Each side of a spraying drone has an arm that holds a nozzle out under a rotor and folds up for the van. This is the long member between its hinge piece and its end block. Distances are from the hinge's axis.

- Hinge piece: a bore of 16.2 mm, from its floor at 24 mm to its mouth at 54 mm.
- End block: a cross bore of 16.2 mm whose floor lies 6 mm beyond the block's own axis. That axis belongs at 311 mm, give or take 2.
- Both joints are bonded, with 0.1 mm of adhesive all round.
- Two hose holders are bonded round it with 16.2 mm rings.
- The outer end carries about 0.1 kg; allow three times that for bumps.
- It should be light and survive spray residue.
- 300 a year.

The bonded bores call for 16 mm outside, and the load is small. Three times 0.1 kg at 257 mm from the hinge piece's mouth is 0.76 N m. On a tube with a 1 mm wall that gives 760/166 mm³, under 5 MPa, and a sag of less than 0.2 mm. A solid bar would weigh over four times as much for strength that nobody needs.

The length follows from the two bore floors: 311 + 6 − 24 = 293 mm. The tube can then be pushed home at both ends, and the nozzle's position comes from the saw cut, not from the fitter.

There are no holes, because adhesive holds everything. That keeps liquid out and leaves one operation, sawing to length. 7075 tube is anodised black against the residue.

CAD program (CadQuery, mm):

```python
"""Boom tube, the long member of the folding arm.

It is drawn along z. Its inner end lies at z = 0, which is 24 mm out from the hinge's axis.
NOZZLE_X, BOOM_X and BOOM_HINGE_X are measured from the drone's middle.
"""

from math import radians, tan
import cadquery as cq

TUBE_WALL = 1
SKID_D = 18
TRACK = 434
SPLAY = 20
SKID_Z = SKID_D / 2
BOOM_D = 16
BOOM_Z = 158
NOZZLE_X = 506
BOOM_PIVOT = 32
ROOT_SEAT = 24
END_SEAT = 6


def leg_x(z):
    return TRACK / 2 - (z - SKID_Z) * tan(radians(SPLAY))


def tube(d, length):
    return cq.Workplane("XY").circle(d / 2).circle(d / 2 - TUBE_WALL).extrude(length)


BOOM_X = leg_x(BOOM_Z)
BOOM_HINGE_X = BOOM_X + BOOM_PIVOT
BOOM_L = round(NOZZLE_X + END_SEAT - BOOM_HINGE_X - ROOT_SEAT)

result = tube(BOOM_D, BOOM_L)
```
